- Limits a door handle's shaft to a quarter turn and holds the shaft in its housing. The same piece must serve left-hand and right-hand doors.
- Datum: shaft axis, z outward from the door's front face; angles counter-clockwise from the right, seen from the front; mm.
- Shaft: 12.1 square with corners rounded to 13.94, z −15.9 to −18.1. Behind it a 12×1 circlip (DIN 471) sits at z −18.2 to −19.2 and must be spread in place.
- Cam: seats at z −20 and must turn clear.
- Wave washer: 18.6×15.3, presses backward at z −16 with 25 N.
- Housing: round boss ending at z −16.4, recess R9.6. Stop faces at 71° and −109°, reaching back to z −17.9 between R9.6 and R12.1, and inside the boss out to R11.1 and forward to z −14.
- Torque at the stops: 4 N m.
- Quantity: 50,000 a year.

A lug 90 degrees wide between faces 180 degrees apart leaves exactly the quarter turn. The square socket lets the disc go on a quarter further round, which serves the other hand of door.

It is a zinc die casting used as cast, with satin chrome. The socket has 0.15 mm of play and is drafted to leave the die.

At 4 N m the lug carries about 380 N. It therefore works at two levels: an outer step of R12.3 behind the boss, and an inner one of R10.8 that reaches up inside it to z −14.3. Together they bear on about 5.5 mm², or 69 MPa.

The hub's front face at z −16 supports the wave washer. The circlip lies in a recess in the back, so nothing stands behind z −20 to foul the cam. The recess widens behind the lug, giving the circlip's ears room to spread.

The model, in CadQuery:

```python
"""Stop disc."""

import math
import cadquery as cq

DRAFT = 1  # degrees, on cast and moulded walls
CORE_DRAFT = 2
PLAY = 0.1
CLEAR = 0.3  # between coated castings that pass each other
BODY_R = 12.3
BOSS_Z = -16.4
BORE_D = 14
RECESS_R = 9.6
DRIVE_AF = 12.1
SQUARE_PLAY = 0.15
WAVE_OD = 18.6
HUB_Z = -16
DISC_T, LUG_FROM, LUG_ARC = 1.8, -109, 90
LUG_R, LUG_Z = 10.8, -14.3  # the lug stands higher inside the boss
CAM_Z = -20
DISC_Z = CAM_Z + DISC_T
CLIP_ROOM_R, EAR_ROOM_R, EAR_ROOM_W, EAR_TURN = 8, 9.5, 12.6, LUG_FROM + LUG_ARC / 2 + 90  # the circlip's recess in the disc, with the ears behind the lug


def turned(profile, start=0, arc=360):
    """The solid that (radius, z) points sweep about an axis square to the door."""
    body = cq.Workplane("XZ").polyline(profile).close().revolve(arc, (0, 0, 0), (0, 1, 0))
    return body.rotate((0, 0, 0), (0, 0, 1), start)


def peg(d, z0, z1, draft):
    """A round of diameter d at z0 that narrows toward z1."""
    return turned([(0, z0), (d / 2, z0), (d / 2 - abs(z1 - z0) * math.tan(math.radians(draft)), z1), (0, z1)])


def stop_rim(start, arc, z0, z1, inner, outer):
    """A drafted ring sector that stands on z0."""
    return turned([(inner, z0), (outer, z0), (outer - PLAY, z1), (inner + PLAY, z1)], start=start, arc=arc)


def drive_square(across, corners, z0, z1):
    """The square that keys the stop disc, with its corners cut round."""
    square = cq.Workplane("XY", origin=(0, 0, z0)).rect(across, across).extrude(z1 - z0, taper=DRAFT)
    return square.intersect(peg(corners, z0, z1, DRAFT))


# recess in which the circlip can be spread
ear_x = EAR_ROOM_W / 2
clip_y = -math.sqrt(CLIP_ROOM_R**2 - ear_x**2)
ear_y = -math.sqrt(EAR_ROOM_R**2 - ear_x**2)
clip_room = (
    cq.Workplane("XY", origin=(0, 0, CAM_Z))
    .moveTo(-ear_x, clip_y)
    .lineTo(-ear_x, ear_y)
    .threePointArc((0, -EAR_ROOM_R), (ear_x, ear_y))
    .lineTo(ear_x, clip_y)
    .threePointArc((0, CLIP_ROOM_R), (-ear_x, clip_y))
    .close()
    .extrude(DISC_T, taper=CORE_DRAFT)
    .rotate((0, 0, 0), (0, 0, 1), EAR_TURN)
)

disc = (
    peg(2 * BODY_R, DISC_Z, CAM_Z, DRAFT)
    .union(stop_rim(LUG_FROM, LUG_ARC, DISC_Z, BOSS_Z - CLEAR, CLIP_ROOM_R, BODY_R))
    .union(stop_rim(LUG_FROM, LUG_ARC, BOSS_Z - CLEAR, HUB_Z, CLIP_ROOM_R, LUG_R))
    .union(stop_rim(LUG_FROM, LUG_ARC, HUB_Z, LUG_Z, RECESS_R - PLAY, LUG_R - PLAY))  # beside the wave washer
    .union(peg(WAVE_OD + 0.2, DISC_Z, HUB_Z, CORE_DRAFT))  # hub, on which the wave washer bears
    .cut(drive_square(DRIVE_AF + SQUARE_PLAY, BORE_D + CLEAR, HUB_Z, DISC_Z))
    .cut(clip_room)
)

result = disc
```
